Background: a small robot's upper arm ends in a horn that turns about the arm's length. Below it hangs the elbow drive, whose own case is the forearm. This part links the two.

Requirements, with the elbow axis and the middle of its drive as datum:

- Elbow drive: disc faces 20.75 mm to either side, each with eight M2 threads on a 16 mm circle. One disc drives and has an 8 mm boss; the other turns on a bearing whose 11.2 mm flange must be held in.
- The drive's case is 35.6 mm wide, centred on the axis. It points straight away from the upper horn at 0° and must swing to 110° in one direction.
- Upper horn: 22 mm across, same threads and boss. Its distance from the elbow is free, but a short arm loads the shoulder less.
- Each drive can give 1.3 N m.
- Make 20 a year.

A folded fork in 1.5 mm 5052-H32 suits 20 a year and keeps the arm light. Its cheeks are 41.5 mm apart inside, with an 8.2 mm bore on the driving side and 10.2 mm on the other, which still covers the bearing's flange.

The length follows from the swing. The web needs side lips to stiffen it, and I make them 5.5 mm deep, which leaves 2.5 mm flat beyond the bend for a 6 mm die. At 110° the side of the case comes up under one lip. With the web's face 29.5 mm from the axis it passes the lip's edge by 0.3 mm; 1 mm less and it would strike. So 29.5 mm is as short as this lip allows.

The lips stop at small notches before the end bends. A 6 mm slot runs over each end bend and down the cheek, leaving two strips of 8.5 mm at the fold. These strips carry the full torque, so a stalled joint should be tried before the batch is cut.

The model, in CadQuery:

```python
"""Elbow fork."""

import math
import cadquery as cq

ELBOW_FORK_L = 29.5  # elbow axis to the web's outer face; a lip deep enough for the press brake then clears the case at 110 degrees
THIN = 1.5
M2_HOLE = 2.2
HORN_PCD = 16
HORN_Z = 20.75
BOSS_D = 8
BOSS_HOLE, IDLER_HOLE = BOSS_D + 0.2, 10.2
ON_WEB = [0, 45, 135, 180, 225, 315]  # six screws, clear of the flanges
FORK_R, FORK_WAIST, FORK_FLANGE_X, FORK_FLANGE_H, FORK_SLOT = 12, 10.3, 13, 5.5, 6
FORK_SLOT_END, FORK_PINHOLE = 13.5, 1.6
X = cq.Vector(1, 0, 0)
Y = cq.Vector(0, 1, 0)
Z = cq.Vector(0, 0, 1)
SIDES = (1, -1)


def both_sides(half):
    """The corners of an outline that is symmetric about x = 0."""
    return [*half, *[(-x, y) for x, y in reversed(half)]]


def on_circle(angles, toward=0):
    return [(HORN_PCD / 2 * math.cos(math.radians(toward + a)), HORN_PCD / 2 * math.sin(math.radians(toward + a))) for a in angles]


def fold(axis_at, out_a, out_b, length, t):
    """A right-angle bend about a point on its axis, between two faces that look to out_a and out_b."""
    c = math.sqrt(0.5)
    return (
        cq.Workplane(cq.Plane(origin=axis_at, xDir=out_a, normal=out_a.cross(out_b)))
        .moveTo(t, 0)
        .lineTo(2 * t, 0)
        .threePointArc((2 * t * c, 2 * t * c), (0, 2 * t))
        .lineTo(0, t)
        .threePointArc((t * c, t * c), (t, 0))
        .close()
        .extrude(length / 2, both=True)
    )


length = ELBOW_FORK_L

t, axis_z = THIN, length - 2 * THIN
reach, edge, half = HORN_Z - t, FORK_FLANGE_X - 2 * t, FORK_R - 0.5
last = reach - 3.5

# web
quarter = [(edge, last), (edge - 1, last), (edge - 1, last + 1.8), (half, last + 1.8), (half, reach)]
web_plane = cq.Workplane("XY", origin=(0, 0, length - t))
web_slots = (
    web_plane.pushPoints([(0, s * reach) for s in SIDES])
    .rect(FORK_SLOT, 11)
    .extrude(t)
    .edges("|Z")
    .fillet(2.5)
)
fork = (
    cq.Workplane("XY", origin=(0, 0, length - t))
    .polyline(both_sides([(x, -y) for x, y in reversed(quarter)] + quarter))
    .close()
    .pushPoints([(0, 0)])
    .circle(BOSS_HOLE / 2)
    .pushPoints(on_circle(ON_WEB, 90))
    .circle(M2_HOLE / 2)
    .extrude(t)
    .edges("|Z")
    .filter(lambda e: abs(abs(e.Center().x) - (edge - 1)) < 0.01)
    .fillet(0.7)
    .cut(web_slots)
)

shoulder_x = FORK_R * math.cos(math.radians(25))
shoulder_z = FORK_R * math.sin(math.radians(25))
pinholes = [(0, HORN_PCD / 2), (0, -HORN_PCD / 2), *[(w * 7, z) for w in SIDES for z in (13, 19)]]

for s, bore in ((1, BOSS_HOLE), (-1, IDLER_HOLE)):
    # cheek
    slot = (
        cq.Workplane("XZ", origin=(0, s * HORN_Z, 0))
        .pushPoints([(0, axis_z)])
        .rect(FORK_SLOT, 2 * (axis_z - FORK_SLOT_END))
        .extrude(-s * t)
        .edges("|Y")
        .fillet(2.5)
    )
    cheek = (
        cq.Workplane("XZ", origin=(0, s * HORN_Z, 0))
        .moveTo(-shoulder_x, shoulder_z)
        .threePointArc((0, -FORK_R), (shoulder_x, shoulder_z))
        .threePointArc((FORK_WAIST, 13), (half, axis_z - 3))
        .lineTo(half, axis_z)
        .lineTo(-half, axis_z)
        .lineTo(-half, axis_z - 3)
        .threePointArc((-FORK_WAIST, 13), (-shoulder_x, shoulder_z))
        .close()
        .pushPoints([(0, 0)])
        .circle(bore / 2)
        .pushPoints(on_circle(range(0, 360, 45), 22.5))
        .circle(M2_HOLE / 2)
        .pushPoints(pinholes)
        .circle(FORK_PINHOLE / 2)
        .extrude(-s * t)
        .cut(slot)
    )
    fork = fork.union(cheek)
    for w in SIDES:
        fork = fork.union(fold((w * (half + FORK_SLOT / 2) / 2, s * reach, axis_z), Z, Y * s, half - FORK_SLOT / 2, t))

    # flange
    flange_z = length - FORK_FLANGE_H
    flange = (
        cq.Workplane("XY", origin=(s * (FORK_FLANGE_X - t / 2), 0, flange_z))
        .box(t, 2 * last, axis_z - flange_z, centered=(True, True, False))
        .edges("|X and <Z")
        .fillet(1)
    )
    fork = fork.union(flange).union(fold((s * edge, 0, axis_z), Z, X * s, 2 * last, t))

result = fork
```
